- Joins a soft air tube to the thin skin of an inflatable arm, airtight.
- Tube: polyurethane, 6 mm outside and 4 mm inside, passing square through a 6 mm hole in the skin.
- Skin: PVC surface, 0.4 mm thick. At most places it is curved, with an outside radius from 35 to 47 mm.
- Datum: the skin's outer face at the hole. At the shoulder, foam round the skin leaves a window about 14 mm wide.
- Pressure 35 kPa. Someone also pushes a valve into the tube by hand and pulls at it.
- Twelve are needed a year.

Air pushes the tube out with only about 1 N. The hand on the valve is the real load, so the joint needs area on both partners.

A flange 12 mm across gives 85 mm² on the skin, and a collar 3 mm high gives 57 mm² round the tube. Both are solvent-welded. The flange lies in the 14 mm window with 1 mm to each side.

Soft PVC matches the skin and bends with it. Over 12 mm the tightest skin falls away by 6² / (2 x 35) = 0.5 mm, which a flange 1 mm thick can follow. One shape therefore serves every place, and no curved seat has to be cut. The collar is 8 mm across, so its wall is 1 mm.

Twelve a year do not pay for a mould. I turn them from bar, with the 6 mm bore in the same setting.

The model, in CadQuery:

```python
"""Port flange."""

import cadquery as cq

PORT_D = 6
PORT_FLANGE_D = 12
PORT_FLANGE_T = 1
PORT_COLLAR_D = 8
PORT_COLLAR_H = 3

flange = cq.Workplane("XY").circle(PORT_FLANGE_D / 2).extrude(PORT_FLANGE_T)
collar = cq.Workplane("XY").circle(PORT_COLLAR_D / 2).extrude(PORT_COLLAR_H)
bore = cq.Workplane("XY").circle(PORT_D / 2).extrude(PORT_COLLAR_H)

result = flange.union(collar).cut(bore)
```
